Two upright plates, inner faces 120 mm apart, carry an airboat's whole stern. One outline serves both. x is aft of the bow, z above the hull's bottom.
- Hull studs M5, z 75: x 602 and 673 (with 7 mm spigots), 832.
- Servo tray, z 94: 5 mm pegs x 838, 862; M3 x 825.5, 874.5.
- M3: handle (615.9, 490.9), (624.1, 485.1); rods (714, 385), (746, 119); dock (701, 131), (701, 185); motor (695, 270), (747, 270); hinges x 847.5, z 116.5, 131.5, 421.5, 436.5.
- M4 cable clips: (628, 124), (668, 124). Their loom, 12 mm thick, turns outboard through the starboard plate's front edge at about x 590, z 111.
- A guard band, 96 x 2, crosses at x 746 to 842, z 455.

Keep clear of blades (x 800 to 818, z 130 to 410) and of hinge knuckles aft of x 855 above z 108. The well's floor is at z 58, its ends are at x 560 and 886, and the deck is at z 105. The handle lifts with 450 N on both plates together; borrowers knock the top sideways. Wet, with herbicide. 200 a year.

The outline follows the loads: a foot in the well, a neck ahead of the propeller, a horn forward to the handle and an arm aft to the upper hinge. The back edge is at x 756 and the arm's underside at z 422, so the blades turn in an open bay.

In a lift, 225 N acts 100 mm ahead of the neck's middle. The neck is 72 mm wide and 2 mm thick: 22,500 / 1,728 = 13 MPa. Sideways knocks are worse, as they bend the plate flatwise. That decides for 7075-T6; 5052-H32 would yield at about two fifths of the force.

It is laser-cut, with no bends. Edges and windows are broken by 0.3 mm on both faces, because hands touch them, and the plate is anodised.

The guard's slot is 108 x 8 mm, for threading the band through. The front peg's hole is round and the aft one is 0.6 mm longer, so the tray always fits. Windows take out metal in the horn and below the deck.

CAD program (FreeCAD, mm):

```python
"""Side plate. Lies flat: its x is the boat's x, its y the boat's height."""

import math
import FreeCAD as App
import Part
from FreeCAD import Vector

M3_CLEAR = 3.2
M3_MEDIUM = 3.4
M4_CLEAR = 4.5
M5_CLEAR = 5.5
EDGE_BREAK = 0.3  # round the plate and its windows, on both faces
WELL_FLOOR = 58
SPAR_X, SPAR_Z = (602, 673, 832), 75
PLATE_T = 2
PLATE_TOE, PLATE_WAIST, PLATE_THROAT = (593, 128), (654, 251), (684, 408)
PLATE_FRONT, PLATE_NOTCH_X, PLATE_NOTCH_Z = 588, 606, (98, 124)  # the loom passes the notch
PLATE_BACK, PLATE_END, PLATE_TAIL = 756, 853, 880
ARM_TOP, ARM_UNDER, SILL_Z, TAIL_Z = 466, 422, 100, 103
WINDOW, WINDOW_R = [(640, 478.5), (691, 473.5), (686, 432.5)], 5
SLOT_X, SLOT_Z = (741, 849), (450, 458)
LIGHT_X, LIGHT_Z, LIGHT_R = [(617, 658), (688, 766)], (67, 91), 8  # windows below the deck
HANDLE, HANDLE_R = (620, 488), 14
HANDLE_SCREW = 5
HANDLE_TILT = -35
CROSS_RODS = [(714, 385), (746, 119)]
SPIGOT_D = 7
PEG_D = 5
PILOT_PLAY = 0.2
PEG_FLOAT = 0.6  # the tray's front peg locates it, and the aft one has so much more room along a slot
PROP_Z = 270
BLOCK_X = (686, PLATE_BACK)
BLOCK_Z = (237, 288)
BLOCK_PITCH = 52
BLOCK_MID = (sum(BLOCK_X) / 2, sum(BLOCK_Z) / 2)
PIN_X = 860
HINGE_Z = (124, 429)
LEAF_SCREW = (-12.5, 7.5)
SERVO_HOLES = (49, 10)
SERVO_OFFSET = 10
TRAY_X = PIN_X - SERVO_OFFSET
TRAY_Z = 94
PEG_PITCH = 24
TRAY_BEAM_X = [TRAY_X + side * SERVO_HOLES[0] / 2 for side in (-1, 1)]
DOCK_SCREWS = [(701, 131), (701, 185)]
LOOP_SCREWS = [(628, 124), (668, 124)]
SIDES = (-1, 1)  # the two ways from a middle, along x or y


def round_corners(solid, corners):
    """Gives the upright edge at each (x, y, radius) its radius."""
    for x, y, radius in corners:
        middle = Vector(x, y, PLATE_T / 2)
        solid = solid.makeFillet(radius, [e for e in solid.Edges if e.CenterOfMass.distanceToPoint(middle) < 0.001])
    return solid


def rounded_prism(corners):
    """A solid as thick as the plate, through corners (x, y, radius)."""
    points = [Vector(x, y, 0) for x, y, radius in corners]
    face = Part.Face(Part.makePolygon(points + points[:1]))
    return round_corners(face.extrude(Vector(0, 0, PLATE_T)), corners)


def rounded_rectangle(xs, ys, radius):
    """The same for a rectangle between two xs and two ys."""
    return rounded_prism([(xs[0], ys[0], radius), (xs[1], ys[0], radius), (xs[1], ys[1], radius), (xs[0], ys[1], radius)])


def tangent_point(point, centre, radius, side):
    """Where a line from point touches a circle; side 1 is anticlockwise from the point."""
    reach = Vector(*point) - Vector(*centre)
    turn = App.Rotation(Vector(0, 0, 1), side * math.degrees(math.acos(radius / reach.Length)))
    return Vector(*centre) + turn.multVec(reach * (radius / reach.Length))


HANDLE_SCREWS = [(HANDLE[0] + side * HANDLE_SCREW * math.cos(math.radians(HANDLE_TILT)), HANDLE[1] + side * HANDLE_SCREW * math.sin(math.radians(HANDLE_TILT))) for side in SIDES]
BLOCK_SCREWS = [(BLOCK_MID[0] + side * BLOCK_PITCH / 2, PROP_Z) for side in SIDES]
LEAF_SCREWS = [(PIN_X + LEAF_SCREW[0], z + side * LEAF_SCREW[1]) for z in HINGE_Z for side in SIDES]
SPARS = [(x, SPAR_Z) for x in SPAR_X]
TRAY_SCREWS = [(x, TRAY_Z) for x in TRAY_BEAM_X]
TRAY_PEGS = [(TRAY_X + side * PEG_PITCH / 2, TRAY_Z) for side in SIDES]

low_lug, high_lug = HINGE_Z[0] + 14, HINGE_Z[1] - 15
corners = [
    (*PLATE_TOE, 2), (PLATE_NOTCH_X, PLATE_NOTCH_Z[1], 6), (PLATE_NOTCH_X, PLATE_NOTCH_Z[0], 6), (PLATE_FRONT, PLATE_NOTCH_Z[0], 6),
    (PLATE_FRONT, WELL_FLOOR, 6), (PLATE_TAIL, WELL_FLOOR, 6), (PLATE_TAIL, TAIL_Z, 2),  # below the deck
    (PLATE_END, TAIL_Z, 2.5), (PLATE_END, low_lug, 3), (841, low_lug, 4), (826, SILL_Z, 4),
    (781, SILL_Z, 8), (PLATE_BACK, 150, 40), (PLATE_BACK, ARM_UNDER, 22), (835, ARM_UNDER, 4),
    (841, high_lug, 3), (PLATE_END, high_lug, 2), (PLATE_END, ARM_TOP, 7),
]
points = [Vector(x, y, 0) for x, y, radius in corners]
throat = Vector(*PLATE_THROAT)
top = tangent_point(corners[-1][:2], HANDLE, HANDLE_R, 1)
horn = tangent_point(PLATE_THROAT, HANDLE, HANDLE_R, -1)
outline = Part.Wire(Part.makePolygon(points).Edges + [
    Part.LineSegment(points[-1], top).toShape(),
    Part.Arc(top, Vector(HANDLE[0] - HANDLE_R, HANDLE[1], 0), horn).toShape(),
    Part.LineSegment(horn, throat).toShape(),
    Part.Arc(throat, Vector(*PLATE_WAIST), points[0]).toShape(),
])
plate = Part.Face(outline).extrude(Vector(0, 0, PLATE_T))
plate = round_corners(plate, corners + [(*PLATE_THROAT, 20)])

windows = [rounded_prism([(x, z, WINDOW_R) for x, z in WINDOW]), rounded_rectangle(SLOT_X, SLOT_Z, 2.5)]
for x in LIGHT_X:
    windows.append(rounded_rectangle(x, LIGHT_Z, LIGHT_R))
plate = plate.cut(windows)
plate = plate.makeChamfer(EDGE_BREAK, [e for e in plate.Edges if abs(e.CenterOfMass.z - PLATE_T / 2) > 0.1])

holes = []
for places, d in (
    (HANDLE_SCREWS + CROSS_RODS + BLOCK_SCREWS + DOCK_SCREWS + LEAF_SCREWS, M3_CLEAR),
    (SPARS[:2], SPIGOT_D + PILOT_PLAY), (SPARS[2:], M5_CLEAR), (TRAY_PEGS[:1], PEG_D + PILOT_PLAY), (TRAY_SCREWS, M3_MEDIUM), (LOOP_SCREWS, M4_CLEAR),
):
    for x, y in places:
        holes.append(Part.makeCylinder(d / 2, PLATE_T, Vector(x, y, 0)))

# the aft peg's slot
x, y = TRAY_PEGS[1]
r = (PEG_D + PILOT_PLAY) / 2
left, right = x - PEG_FLOAT / 2, x + PEG_FLOAT / 2
slot = Part.Wire([
    Part.LineSegment(Vector(left, y - r, 0), Vector(right, y - r, 0)).toShape(),
    Part.Arc(Vector(right, y - r, 0), Vector(right + r, y, 0), Vector(right, y + r, 0)).toShape(),
    Part.LineSegment(Vector(right, y + r, 0), Vector(left, y + r, 0)).toShape(),
    Part.Arc(Vector(left, y + r, 0), Vector(left - r, y, 0), Vector(left, y - r, 0)).toShape(),
])
holes.append(Part.Face(slot).extrude(Vector(0, 0, PLATE_T)))

result = plate.cut(holes)
Part.show(result)
```
